- Guides the carriage that moves the slide to and fro on a teaching microscope's stage, and shows its position.
- Datum: x right and y back from the optical axis, z up from the stage's top.
- Stage: edge at x = 59; underside at z = -9.5, with M3 threads at x = 52, y = -32, 12 and 56.
- Carriage: y = -22 to 69, moving 25 forward and 15 back. Its 60° tongue is 9 wide at x = 67.3, 3.5 deep, centred on z = -9. Its ten-part vernier starts at y = -15.
- A 2 mm gib lies under the tongue, with screw dimples at x = 65.4, y = -36, -2, 32 and 66.
- The carriage's M3 stop screw: y = 20, z = -9, tip at x = 62.
- Its pinion: module 0.5, 24 teeth, axis x = 74, y = 62, z = -22 to -17.2; forced with 0.3 N m.
- The slide holder sweeps 0.2 above the stage.
- Ethanol wipes; 4,000 a year.

Guiding, driving, stopping and measuring all run along y, so one constant section serves: extruded 6063-T6, sawn to 127 mm, milled and anodised.

A 5 mm foot reaches under the stage and is screwed from below. The top stays level with the stage, where the slide holder needs it clear. At the back of its travel, 87 of the carriage's 91 mm are still guided.

The groove leaves 2.15 mm for the gib, whose set screws enter from below. A slot in its floor is 43.4 mm long: 40 of travel, 3 of screw and 0.2 spare at each end.

The rack stands 1.5 mm proud of the face. Its gaps end 0.4 mm outside that face, so the cutter never touches the guide. The knob puts 300 / 6 = 50 N on a tooth: 6 x 50 x 1.125 / (4.5 x 1.2²) = 52 MPa at the root, which this alloy bears.

The engraved scale is 50 mm long, for the travel plus the vernier.

The model, in CadQuery:

```python
"""Y rail."""

import math
import cadquery as cq

MODULE = 0.5
STAGE_W = 118
STAGE_T = 9.5
RAIL_X = 67.3
RAIL_Z = -9
Y_PINION = 24
KNOBS_X = 74
KNOBS_Y = 62
STOP_Y = 20
Y_TRAVEL = (-25, 15)
Y_WAY = (9, 3.5)
LAND = 0.6
GIB_ROOM = 2.15  # focus and stage run on greased brass gibs, set without play and locked


def tan(angle):
    return math.tan(math.radians(angle))


def both(half):
    """The right half of an outline, and its mirror image."""
    return half + [(-x, y) for x, y in half[::-1]]


def groove(guide):
    """The female dovetail for the carriage's tongue, with room for a gib on its lower flank; the rail's face stands 0.3 off the carriage's shoulder."""
    neck, depth = guide[0] / 2, guide[1]
    land = neck + (0.3 + LAND) / tan(60)
    return [(a + GIB_ROOM * (a > 0), b) for a, b in both([(land, 0.3), (land, 0.3 + LAND), (neck + depth / tan(60), depth)])]


RAIL_SCREWS = [(52, y) for y in (-32, 12, 56)]
RAIL_Y = (-47, 80)
Y_PITCH_X = KNOBS_X - MODULE * Y_PINION / 2
Y_SLOT = (STOP_Y + Y_TRAVEL[0] - 0.2, STOP_Y + Y_TRAVEL[1] + 0.2)
VERNIER_AT = -15  # the scale is 50 long: the travel and the vernier
TICKS = [(y, 5 if y % 10 == 0 else 4 if y % 5 == 0 else 2.5) for y in range(VERNIER_AT + Y_TRAVEL[0], VERNIER_AT + Y_TRAVEL[1] + 11)]
RAIL_TAPS = [(RAIL_X - 1.9, y) for y in (-36, -2, 32, 66)]


def rail_section():
    face, edge = RAIL_X - 0.3, STAGE_W / 2 + 0.05
    return [(edge, 0), (edge, -STAGE_T), (47, -STAGE_T), (47, -STAGE_T - 5), (57, -STAGE_T - 5), (57, -23), (face - 4, -23), (face - 4, -22), (Y_PITCH_X + MODULE, -22), (Y_PITCH_X + MODULE, -17.5), (face, -17.5),
            *[(RAIL_X - b, RAIL_Z - a) for a, b in groove(Y_WAY)], (face, 0)]


def along_y(tool, stations):
    """Copies of a tool, moved along the rail."""
    return cq.Workplane("XY").pushPoints([(0, y) for y in stations]).eachpoint(lambda loc: tool.val().moved(loc))


rail = (
    cq.Workplane("XZ", origin=(0, RAIL_Y[1], 0))
    .polyline(rail_section())
    .close()
    .extrude(RAIL_Y[1] - RAIL_Y[0])
    .edges(cq.selectors.NearestToPointSelector((57, sum(RAIL_Y) / 2, -STAGE_T - 5)))
    .fillet(1)
)

slot = (
    cq.Workplane("YZ", origin=(RAIL_X, sum(Y_SLOT) / 2, RAIL_Z))
    .rect(Y_SLOT[1] - Y_SLOT[0] + 3, 3.4)
    .extrude(-(Y_WAY[1] + 2.4))
    .edges("|X")
    .fillet(1.69)
)
rail = rail.cut(slot)

# the scale
for length in (5, 4, 2.5):
    tick = (
        cq.Workplane("YZ", origin=(RAIL_X, 0, 0))
        .polyline([(-0.2, 0.05), (0.2, 0.05), (0, -0.15)])
        .close()
        .extrude(-(length + 0.3))
    )
    rail = rail.cut(along_y(tick, [y for y, size in TICKS if size == length]))

# screw holes, and M2 holes for the gib's set screws
rail = rail.cut(cq.Workplane("XY", origin=(0, 0, -STAGE_T - 5)).pushPoints(RAIL_SCREWS).circle(3.4 / 2).extrude(6.2))
rail = rail.cut(cq.Workplane("XY", origin=(0, 0, -22)).pushPoints(RAIL_TAPS).circle(2 / 2).extrude(6.2))

# gaps of the rack
half = MODULE * math.pi / 4 + 0.02
gap = (
    cq.Workplane("XY", origin=(0, 0, -23))
    .polyline([(Y_PITCH_X + h, y) for y, h in both([(half + h * tan(20), h) for h in (-1.25 * MODULE, 1.1 * MODULE)])])
    .close()
    .extrude(10)
)
rail = rail.cut(along_y(gap, [KNOBS_Y + k * math.pi * MODULE for k in range(-20, 12)]))

result = rail
```
